This is the floor of a round vacuum chamber. It closes the chamber from below and joins a central mounting boss to the rim. One is needed.

Heights are from the boss's lower face, angles from the x axis.
- Boss: 190 mm diameter, from 0 to 25 mm high, welded in vacuum tight.
- The chamber's bell sits on the rim at 140 mm. Its flange has an 820 mm bore, a 946 mm outside diameter and eight M10 screws on a 900 mm circle, the first at 22°.
- A vertical cable port, a tube of 156 mm outside diameter, is welded in 302 mm from the axis, at 192°.
- Inside is high vacuum, outside the atmosphere at 0.1 MPa.
- The workshop has no press tools or casting patterns for a single piece.

The atmosphere decides the shape. A plain flat disc 6 mm thick would be stressed to 1.24 · 0.1 · 410² / 6² = 580 MPa. A cone carries the pressure along its skin, so the floor rises at 20° from a flat centre, 260 mm across, almost to the rim. A short steep step there makes up the last 22 mm of height. The hoop stress near the rim is then 0.1 · 400 / (6 · sin 20°) = 20 MPa in compression, far below yield. Bending at the cone's edges comes on top. A thin cone in compression can also buckle. With a slant length of 287 mm and a mean radius of curvature of 265 / sin 20° = 775 mm, that takes about 0.75 · 0.92 · 70 000 / (287 / 775 · (775 / 6)^2.5) = 0.7 MPa without the port hole, seven times the atmosphere.

For one piece, spinning a 6 mm disc needs only a simple former. 5052 takes that forming and welds well. The bends have a 12 mm radius on the upper face, so none is tighter inside than the 6 mm thickness.

The rim is a flat ring out to 946 mm, with 11 mm holes for the M10 screws. The centre hole and the port hole are each 0.4 mm larger than the piece that is welded in. The port hole is cut vertically, so that a straight tube passes through the slope. It interrupts the cone, which therefore needs a proof pump-down.

The model, in CadQuery:

```python
"""Chamber dish."""

import math
import cadquery as cq


def polar(r, angle, centre=(0, 0)):
    return centre[0] + r * math.cos(math.radians(angle)), centre[1] + r * math.sin(math.radians(angle))


def ring(r, count, start=0, centre=(0, 0)):
    return [polar(r, start + 360 * k / count, centre) for k in range(count)]


DISH_T, DISH_BEND = 6, 12
FLOOR_Z, FLOOR_R, KNUCKLE_R, KNUCKLE_Z = 20, 130, 400, 118
RIM_Z, RIM_IN, RIM_OUT = 140, 410, 473  # the bell has the rim's bore
DISH_LINE = [(0, FLOOR_Z), (FLOOR_R, FLOOR_Z), (KNUCKLE_R, KNUCKLE_Z), (RIM_IN, RIM_Z), (RIM_OUT, RIM_Z)]
RIM_HOLES, RIM_HOLE_D = ring(450, 8, 22), 11
WELD_GAP = 0.2
BOSS_D = 190
PORT_R = 302
PORT_ANGLE = 192
PORT_D = 156


def level(z):
    return cq.Workplane("XY", origin=(0, 0, z))


def holes(plane, spots, d, depth):
    """Holes into the plane, or out of it if the depth is negative. Threads are plain, at their major diameter."""
    return plane.pushPoints(spots).circle(d / 2).extrude(-depth)


def bend(before, corner, after, depth):
    """Start, middle and end of the bend at a corner of the dish line, at a depth below the upper face."""
    a = math.degrees(math.atan2(corner[1] - before[1], corner[0] - before[0]))
    b = math.degrees(math.atan2(after[1] - corner[1], after[0] - corner[0]))
    r = math.copysign(DISH_BEND, b - a)
    middle = (a + b) / 2
    centre = polar(r / math.cos(math.radians((b - a) / 2)), middle + 90, corner)
    return [polar(r + depth, angle - 90, centre) for angle in (a, middle, b)]


corners = list(zip(DISH_LINE, DISH_LINE[1:], DISH_LINE[2:]))
bore = BOSS_D / 2 + WELD_GAP

profile = cq.Workplane("XZ").moveTo(bore, FLOOR_Z)
for corner in corners:
    start, middle, end = bend(*corner, 0)
    profile = profile.lineTo(*start).threePointArc(middle, end)
profile = profile.lineTo(RIM_OUT, RIM_Z).lineTo(RIM_OUT, RIM_Z - DISH_T)
for corner in reversed(corners):
    start, middle, end = bend(*corner, DISH_T)
    profile = profile.lineTo(*end).threePointArc(middle, start)
profile = profile.lineTo(bore, FLOOR_Z - DISH_T).close()

dish = (
    profile.revolve(360, (0, 0, 0), (0, 1, 0))
    .cut(holes(level(RIM_Z), RIM_HOLES, RIM_HOLE_D, DISH_T))
    .cut(holes(level(RIM_Z), [polar(PORT_R, PORT_ANGLE)], PORT_D + 2 * WELD_GAP, RIM_Z))
)

result = dish
```
